- Closes the underside of a robot arm's foot, so that nobody touches the wiring and nothing falls out while the arm is carried.
- It lies in a round recess, Ø131 and 4 mm deep, round an opening of Ø108.
- The recess has four M3 threads on Ø120, the first at 22.5° and then every 90°. Button heads are 1.65 mm high.
- In use the foot stands on a flat plate. Neither cover nor screw heads may touch it.
- The arm warms and cools, and its air must be able to pass here. The stand keeps splashes away.
- It carries no load but its own weight and a hand. 600 a year.

Nothing here asks for more than a flat disc. With 4 mm of recess and 1.65 mm of screw head, the sheet must stay under 2.35 mm. I take 1.52 mm of 5052-H32, which leaves 0.83 mm between the heads and the stand.

The disc is Ø130, so it drops into the recess with 0.5 mm all round, and it rests on a ledge about 11 mm wide. Four Ø3.4 holes take the screws.

It gets no gasket: air leaves and enters along the plain metal joint as the arm warms and cools. A laser cuts outline and holes in one go without a tool of its own, which suits 600 a year, and tumbling takes off the burr.

The model, in build123d:

```python
"""Base cover. Closes the foot from below, where the stand covers it; it has no gasket, so that the arm breathes"""

from build123d import *

CLEARANCE = {2: 2.4, 3: 3.4, 4: 4.5, 8: 9}


def around(count, start=0):
    return [start + 360 * k / count for k in range(count)]


COVER_D = 130
COVER_THICKNESS = 1.52
COVER_CIRCLE = 120
COVER_ANGLES = around(4, 22.5)


def circle_of(d, angles, z, down=False):
    """Places on a pitch circle; their z points up, or down."""
    return [Rot(0, 0, a) * Pos(d / 2, 0, z) * Rot(180 * down, 0, 0) for a in angles]


with BuildPart() as cover:
    with BuildSketch():
        Circle(COVER_D / 2)
        with Locations(*circle_of(COVER_CIRCLE, COVER_ANGLES, 0)):
            Circle(CLEARANCE[3] / 2, mode=Mode.SUBTRACT)
    extrude(amount=COVER_THICKNESS)

result = cover.part
```
